Granite is crushed against this stationary toothed plate, which takes 1.6 MN at the middle of its face and wears fastest at its lower end. It lies on an upright wall between side walls 1000 mm apart, held by a bar below and a wedge above that are 1300 mm apart at the wall and overhang it by 20 degrees; halfway up, a vertical key 45 mm wide and 180 mm long stands 10 mm proud on the centre line, side liners 50 mm thick end 57 mm from the wall, and the opposing plate has teeth at 100 mm pitch with a valley on the centre line. Tips may stand up to 130 mm off the wall, fitters lift the seated plate by M24 T-bolts that need 66 x 30 mm slots with 20 mm behind, our steel foundry pours no manganese steel, and 40 machines a year need one each.

Wear decides this part. Without manganese steel, I cast 42CrMo4 and harden it to 40 HRC; its life in granite is still to be tested. A full mould gives the teeth as cast.

Both ends have the same 20 degree dovetail, so the plate can be turned end for end when its lower teeth are worn, and no bolt head sits in the face. Nine teeth, 40 mm high, stand opposite the other plate's valleys, on a body 80 mm thick. Flat edges 55 mm thick widen the plate to 990 mm and run behind the side liners with 2 mm to spare, so rock can't reach the wall at the corners.

Sixteen shallow pockets in the back leave over a third of it unmachined. The four corner ones are 20 mm deep and give the T-bolts their room, behind slots that lie in valleys, away from the tips. The key's slot is only 200 mm long, with rounded corners, so that it starts no crack in the hard steel.

CAD program (FreeCAD, mm):

```python
"""Fixed jaw plate."""

import math
import FreeCAD as App
import Part
from FreeCAD import Vector


def tan(angle):
    return math.tan(math.radians(angle))


INSIDE = 500
CAST_FILLET = 5
KEY_W = 45
JAW_PLATE_L, JAW_PLATE_HALF, JAW_PLATE_T = 1300, 445, 120
TOOTH_PITCH, TOOTH_H, TOOTH_LAND, TOOTH_R = 100, 40, 16, 12
VALLEYS, DOVETAIL = 10, 20                  # of the fixed plate; slope of both plates' ends
EDGE_HALF, EDGE_T = 495, 55                 # the fixed plate's edges lie behind the cheeks
RELIEF, RELIEF_GRID = (130, 240, 30), (215, 300, 4, 4)        # pockets in the plates' backs
RELIEF_DEPTH, RELIEF_DRAFT = 15, 20
KEY_SLOT, KEY_SLOT_FILLET = (15, KEY_W + 0.4, 200), 4         # short and rounded, so that it starts no crack
RUN_OUT_D, RUN_OUT_DEPTH = 56, 20           # cast hollows where its cutter starts and ends
SLING_SLOT, SLING_ROOM = (66, 30), 20       # a DIN 261 M24 T-bolt with an eye nut goes in from the face and turns behind it
Z = Vector(0, 0, 1)


def forward(shape, x, y, z):
    """z points to the front and y up."""
    placement = App.Placement(Vector(x, y, z), App.Rotation(Vector(1, 1, 1), 120))
    return shape.transformed(placement.toMatrix())


def section(points):
    """A closed outline to extrude."""
    return Part.Face(Part.makePolygon(points + points[:1]))


def rounded_rectangle(width, height, radius, z=0):
    """A wire centred on the z axis."""
    x, y = width / 2 - radius, height / 2 - radius
    corners = [(x, y, 0), (-x, y, 90), (-x, -y, 180), (x, -y, 270)]
    arcs = [Part.makeCircle(radius, Vector(cx, cy, z), Z, start, start + 90) for cx, cy, start in corners]
    edges = []
    for arc, following in zip(arcs, arcs[1:] + arcs[:1]):
        edges += [arc, Part.makeLine(arc.Vertexes[-1].Point, following.Vertexes[0].Point)]
    return Part.Wire(edges)


def plate_teeth():
    """The toothed prism of a jaw plate, whose back is x = 0."""
    root, flank = JAW_PLATE_T - TOOTH_H, (TOOTH_PITCH - TOOTH_LAND) / 2
    points = [(0, -EDGE_HALF), (EDGE_T, -EDGE_HALF), (EDGE_T, -JAW_PLATE_HALF), (root, -JAW_PLATE_HALF)]
    for i in range(VALLEYS - 1):
        y = (i - (VALLEYS - 2) / 2) * TOOTH_PITCH
        points += [(root, y - flank), (JAW_PLATE_T, y - TOOTH_LAND / 2), (JAW_PLATE_T, y + TOOTH_LAND / 2), (root, y + flank)]
    points += [(root, JAW_PLATE_HALF), (EDGE_T, JAW_PLATE_HALF), (EDGE_T, EDGE_HALF), (0, EDGE_HALF)]
    teeth = section([Vector(x, y, 0) for x, y in points]).extrude(Vector(0, 0, JAW_PLATE_L))

    teeth = teeth.makeFillet(TOOTH_R, [
        e for e in teeth.Edges
        if e.Length > JAW_PLATE_L - 1 and e.CenterOfMass.x > 1 and abs(e.CenterOfMass.y) < JAW_PLATE_HALF - TOOTH_LAND])
    return teeth.makeFillet(TOOTH_R / 2, [
        e for e in teeth.Edges
        if e.Length > JAW_PLATE_L - 1 and abs(e.CenterOfMass.x - EDGE_T) < 1 and abs(e.CenterOfMass.y) < EDGE_HALF - 1])


def plate_pocket(pocket, depth, radius):
    """A cast pocket in a jaw plate's back, rounded at its floor."""
    return pocket.makeFillet(radius, [e for e in pocket.Edges if e.CenterOfMass.z > depth - 0.1])


def relief_pocket(depth):
    width, height, radius = RELIEF
    inset = depth * tan(RELIEF_DRAFT)
    floor = rounded_rectangle(width - 2 * inset, height - 2 * inset, radius - inset, depth)
    pocket = Part.makeLoft([rounded_rectangle(width, height, radius), floor], True, True)
    return plate_pocket(pocket, depth, 2 * CAST_FILLET)


def jaw_plate_casting():
    """Its teeth run along z. Both ends are dovetailed alike, so it can be turned when worn."""
    rise, (across, along, columns, rows) = JAW_PLATE_T * tan(DOVETAIL), RELIEF_GRID
    ends = section([
        Vector(0, -INSIDE, 0),
        Vector(2 * JAW_PLATE_T, -INSIDE, 2 * rise),
        Vector(2 * JAW_PLATE_T, -INSIDE, JAW_PLATE_L - 2 * rise),
        Vector(0, -INSIDE, JAW_PLATE_L),
    ]).extrude(Vector(0, 2 * INSIDE, 0))
    plate = plate_teeth().common(ends)

    run_out = plate_pocket(Part.makeCylinder(RUN_OUT_D / 2, RUN_OUT_DEPTH), RUN_OUT_DEPTH, 2 * CAST_FILLET)
    pockets = [forward(run_out, 0, 0, (JAW_PLATE_L + side * KEY_SLOT[2]) / 2) for side in (-1, 1)]
    relief, sling_relief = relief_pocket(RELIEF_DEPTH), relief_pocket(SLING_ROOM)
    for column in range(columns):
        for row in range(rows):
            corner = column in (0, columns - 1) and row in (0, rows - 1)
            y = (column - (columns - 1) / 2) * across
            z = JAW_PLATE_L / 2 + (row - (rows - 1) / 2) * along
            pockets.append(forward(sling_relief if corner else relief, 0, y, z))
    plate = plate.cut(pockets)

    # cored in two valleys, so that it is slung while it is still seated
    r, h = SLING_SLOT[1] / 2, (SLING_SLOT[0] - SLING_SLOT[1]) / 2
    slot = Part.Face(Part.Wire([
        Part.makeCircle(r, Vector(0, h, 0), Z, 0, 180),
        Part.makeLine(Vector(-r, h, 0), Vector(-r, -h, 0)),
        Part.makeCircle(r, Vector(0, -h, 0), Z, 180, 360),
        Part.makeLine(Vector(r, -h, 0), Vector(r, h, 0)),
    ])).extrude(Vector(0, 0, JAW_PLATE_T))
    slots = [
        forward(slot, 0, i * (VALLEYS - 3) * TOOTH_PITCH / 2, JAW_PLATE_L / 2 + j * (rows - 1) * along / 2)
        for i in (-1, 1) for j in (-1, 1)]
    return plate.cut(slots)


def jaw_plate():
    # for the key that centres it
    outline = rounded_rectangle(2 * KEY_SLOT[0], KEY_SLOT[1], KEY_SLOT_FILLET, (JAW_PLATE_L - KEY_SLOT[2]) / 2)
    key_slot = Part.Face(outline).extrude(Vector(0, 0, KEY_SLOT[2]))
    return jaw_plate_casting().cut(key_slot).removeSplitter()


result = jaw_plate()
Part.show(result)
```
